- Holds a 17.5 kg battery down in a moving cart, and lets one person release it from above.
- Datum: the plane the battery stands on, at its middle.
- Battery: 320 mm across, 164 mm along, 180 mm high. Two folding handles lie on its top, with hinges that start 24 mm from the middle, ahead and behind. It stands in a tray, whose upturned edges hold it ahead and behind with 2 mm of play each way.
- A 6 mm foam strip goes between part and battery, and should be squeezed by about a third.
- M6 threads lie 176 mm to either side, under the datum plane. A 7 mm charging lead rises right above the cart's left one, to a plug on the battery's top. Thinner leads cross 43 to 53 mm above the datum plane: two of 4 mm over the left thread, and one of 5 mm over the right.
- Up to 200 N upward over floor joints; stops at about 1 m/s².
- 200 a year, indoors and dry.

One band over the top, between the two handles, does the job with two screws. The hinges leave 48 mm, so I make it 40 mm wide, and the handles still fold up with the strap in place.

It is 2 mm DC01, laser-cut and folded to a hat. The inside height is 184 mm, so the 6 mm foam is squeezed to 4 and keeps pressing when the battery's height varies a little. Inside, the legs stand 320.6 mm apart, 0.3 mm clear on each side, and so they also stop the battery from sliding sideways.

The feet turn outward with a 6.6 mm hole at 176 mm. There the screw heads are clear of the legs, and a driver reaches them straight from above once the thin leads that cross over them are pushed aside; at the left one the charging lead must also be unplugged from the battery and bent aside. At 200 N the flat top bows upward, and the load moves out toward the legs, which pull with 100 N each. Zinc plating is enough indoors.

The part in FreeCAD (millimetres):

```python
"""Battery strap."""

import FreeCAD as App
import Part
from FreeCAD import Vector

COVER_T = 2
BATTERY = (320, 164, 180)
STRAP_SCREW_X = 176
STRAP_W = 40
STRAP_GAP = 4
STRAP_PLAY = 0.3
CLEAR = {3: 3.4, 4: 4.5, 5: 5.5, 6: 6.6, 8: 9, 10: 11, 12: 12.5}  # clearance holes


def edges_at(shape, points):
    """Edges across the strap that pass through the given (x, z) points."""
    centres = [Vector(x, 0, z) for x, z in points]
    return [e for e in shape.Edges if any(e.CenterOfMass.distanceToPoint(c) < 1e-3 for c in centres)]


t, leg, top, foot = COVER_T, BATTERY[0] / 2 + STRAP_PLAY + COVER_T / 2, BATTERY[2] + STRAP_GAP + COVER_T / 2, STRAP_SCREW_X + 8
leg_in, leg_out = leg - t / 2, leg + t / 2
top_in, top_out = top - t / 2, top + t / 2

outline = [
    (-foot, 0), (-leg_in, 0), (-leg_in, top_in), (leg_in, top_in), (leg_in, 0), (foot, 0),
    (foot, t), (leg_out, t), (leg_out, top_out), (-leg_out, top_out), (-leg_out, t), (-foot, t),
]
points = [Vector(x, -STRAP_W / 2, z) for x, z in outline]
section = Part.Face(Part.makePolygon(points + points[:1]))
part = section.extrude(Vector(0, STRAP_W, 0))

# bent at an inner radius of t
part = part.makeFillet(t, edges_at(part, [(-leg_out, t), (leg_out, t), (-leg_in, top_in), (leg_in, top_in)]))
part = part.makeFillet(2 * t, edges_at(part, [(-leg_in, 0), (leg_in, 0), (-leg_out, top_out), (leg_out, top_out)]))

for x in (-STRAP_SCREW_X, STRAP_SCREW_X):
    part = part.cut(Part.makeCylinder(CLEAR[6] / 2, t + 2, Vector(x, 0, -1)))

result = part
Part.show(result)
```
